Needed: the lid of a belt module's drive housing. Heights are from the module's base; lengths are from the drive shaft, positive toward the frame.

- The housing is 100 x 80 mm, with its top at 76 mm and a pocket 54 mm wide. Along each side of the pocket runs a 60 degree undercut, 1.8 mm deep, whose floor reaches 29.4 mm from the middle.
- Two M3 threads in the housing's end wall, at -43.5 mm and ±8 mm.
- The carriage's end caps run over the lid, as over the frame: shoulders at 78 mm, a crown 57 mm wide at 81 mm.
- A belt lock, up to 77 mm high and 53 mm wide, runs in under the lid by 15.5 mm, and by 27 mm in a crash.
- A strip clamp sits on top, its middle at -33 mm, with four M3 screws at 14 x 46 mm.
- Chips and splashes. 3,000 a year.

The crown and shoulders must continue the frame's section, so I extrude the lid in 6063-T6, cut it to 100 mm and anodise it black.

Two feet, 1.6 mm high, hook outward into the housing's undercuts and hold the lid down along its whole length. Screws along the sides would lie where the end caps run. The lid slides in from the end, and two countersunk M3 screws stop it there, hidden under the strip clamp. The feet's flanks are milled, for 0.04 mm of play on each side, and a small relief at each root clears the housing's sharp edge.

At the frame's end the underside is milled up to 77.6 mm over 33 mm of length. That gives the belt lock 0.6 mm of headroom and leaves a 3.4 mm roof. Four more M3 threads at that end repeat the clamp's pattern. They go right through the roof, so M3 x 3 set screws, sunk 0.2 mm, close them against chips and splashes. These have nothing to tighten against, so they go in with medium threadlocker.

The model, in CadQuery:

```python
"""Top cover."""

import math
import cadquery as cq

SINK_D, SINK_HOLE = 6.72, 3.6  # ISO 10642 M3
FRAME_L, FRAME_W = 654, 80
SHOULDER_Z = 78
CROWN_Z = 81
CROWN_W = 57
DRIVE_L, DRIVE_Z = 100, (2.5, 76)
POCKET_W = 54
DOVETAIL_Y = 29.4
DOVETAIL_H = 1.8
DOVETAIL_ANGLE = 60
DOVETAIL_PLAY, FOOT_H, FOOT_RELIEF = 0.04, 1.6, (1.2, 0.5)  # both flanks are milled
TOP_SCREW_X, TOP_SCREW_Y = -43.5, 8  # M3, hold the top cover; under the strip clamp
COVER_EDGE = 1.5
BAR_R = 4.5
CLAMP_X = (-410, 416)
CLAMP_PITCH = (14, 46)
NOSE_ROOM_Z = 77.6
NOSE_ROOM_L = 33
HALF_L, HALF_W = FRAME_L / 2, FRAME_W / 2
DRIVE_X = -HALF_L - DRIVE_L / 2
SIDES = (-1, 1)
TOP_SCREWS = [(TOP_SCREW_X, s * TOP_SCREW_Y) for s in SIDES]
CLAMP_HOLES = [(i * CLAMP_PITCH[0] / 2, s * CLAMP_PITCH[1] / 2) for i in SIDES for s in SIDES]


def tan(degrees):
    return math.tan(math.radians(degrees))


def both_sides(half):
    return half + [(-c[0], *c[1:]) for c in reversed(half)]


def crown(edge):
    """Shoulder and crown, alike on frame and housings, so that the caps run over all three."""
    return [(HALF_W, SHOULDER_Z, edge), (CROWN_W / 2, SHOULDER_Z, 1), (CROWN_W / 2, CROWN_Z, 0.5)]


def top_cover_section():
    """Corners (y, z) or (y, z, radius); a relief at each root clears the housing's sharp edge."""
    under, root, (wide, deep) = DRIVE_Z[1], DOVETAIL_Y - DOVETAIL_H / tan(DOVETAIL_ANGLE) - DOVETAIL_PLAY, FOOT_RELIEF
    foot = [(POCKET_W / 2, under), (POCKET_W / 2, under - FOOT_H, 0.4), (root + FOOT_H / tan(DOVETAIL_ANGLE), under - FOOT_H)]
    relief = [(root, under), (root, under + deep, 0.4), (root + wide, under + deep, 0.4), (root + wide, under)]
    return both_sides([*foot, *relief, (HALF_W, under), *crown(COVER_EDGE)])


def top_cover_holes():
    """Four spare threads at the frame's end, then the four of the strip clamp."""
    return [(e * (CLAMP_X[0] - DRIVE_X) + x, y) for e in SIDES for x, y in CLAMP_HOLES]


section = top_cover_section()
cover = (
    cq.Workplane("YZ")
    .workplane(offset=-DRIVE_L / 2)
    .polyline([c[:2] for c in section])
    .close()
    .extrude(DRIVE_L)
)
for radius in sorted({c[2] for c in section if len(c) > 2}):
    spots = [c[:2] for c in section if c[2:] == (radius,)]
    cover = (
        cover.edges("|X")
        .filter(lambda e: any(math.dist((e.Center().y, e.Center().z), s) < 1e-4 for s in spots))
        .fillet(radius)
    )

# room for the belt lock's nose
nose_room = (
    cq.Workplane("XY", origin=(DRIVE_L / 2, 0, DRIVE_Z[1]))
    .box(2 * NOSE_ROOM_L, POCKET_W, NOSE_ROOM_Z - DRIVE_Z[1], centered=(True, True, False))
    .edges("|Z")
    .fillet(BAR_R)
)
cover = cover.cut(nose_room)

top = cq.Workplane("XY", origin=(0, 0, CROWN_Z))
cover = cover.copyWorkplane(top).pushPoints(top_cover_holes()).hole(3)
cover = cover.copyWorkplane(top).pushPoints(TOP_SCREWS).cskHole(SINK_HOLE, SINK_D, 90)

result = cover
```
